Dust and splashing water must stay out of a motor's two brush windows, each 63 mm across and 35 mm along the shaft, when their snap-on covers are in place; each needs one seal, which makes 24,000 a year. The seal lies between the housing's pad, a cylinder of 71 mm radius, and the inside of the 78 x 45 mm cover at 72.3 mm radius, which is centred on the window, round a skirt of 63.2 x 35.2 mm that enters it. The skirt is open for 20 mm in the middle of either end, where a snap hook 16 mm wide stands with its outer face 31.1 mm off centre. It must also close two slots through the cover, 2.8 mm across and 18 mm along the shaft, centred 32.6 mm to either side, and since a blade under either end of the cover prises it off at each brush change, the seal has to come away with it undamaged and seal again, at -20 to 90 °C.

Cover and pad leave a curved gap of 1.3 mm, which has to be sealed again after every brush change. A soft frame of closed-cell EPDM foam does this at low force; open cells would let water through, and polyethylene foam takes a set at 90 °C. It is die cut flat from adhesive sheet and bends to the 71 mm radius, so it needs no mould. The adhesive holds it to the cover, and it comes off with it.

The foam is 2 mm thick and is squeezed by 35 %. Foam of 1.3 mm would only touch.

The frame is 44 mm long and spans 61°, with a window of 35.5 mm by 50°. At least 4 mm of foam bears on the pad all round. At the cover's inner face the end strips run from 30.6 to 36.7 mm off centre, and the slots lie between 31.2 and 34.0 mm. With a window of 50.8° the strips would reach only 0.2 mm past the slots' inner edges, less than die cutting and placing can hold, so a slot might leak. At 50° they are cut to reach 0.6 mm past. They reach that far in only beside the hooks. A hook leaves just 0.1 mm of cover between its outer face and the slot, so along it the foam closes the slot by pressing against that face, by 0.5 mm; the wider window would leave 0.1 mm. Against the skirt's ends the strips press by 1 mm. Soft foam allows both. Outside, they stop 2.3 mm short of the cover's ends, which leaves the blade an edge to lift.

The model, in OpenSCAD:

```openscad
// Cover gasket.

$fn = 360;

PAD_R = 71;
GASKET_T = 2;
GASKET_SIZE = [44, 61];  // length, degrees
GASKET_WINDOW = [35.5, 50];  // length, degrees; narrow enough to close the cover's slots surely

// A piece of a cylinder's wall, centred on the x axis.
module sleeve(radius, thickness, length, angle) {
    rotate([0, 0, -angle / 2])
        rotate_extrude(angle = angle)
            translate([radius, -length / 2])
                square([thickness, length]);
}

module gasket() {
    difference() {
        sleeve(PAD_R, GASKET_T, GASKET_SIZE[0], GASKET_SIZE[1]);
        sleeve(PAD_R - 1, GASKET_T + 2, GASKET_WINDOW[0], GASKET_WINDOW[1]);
    }
}

gasket();
```
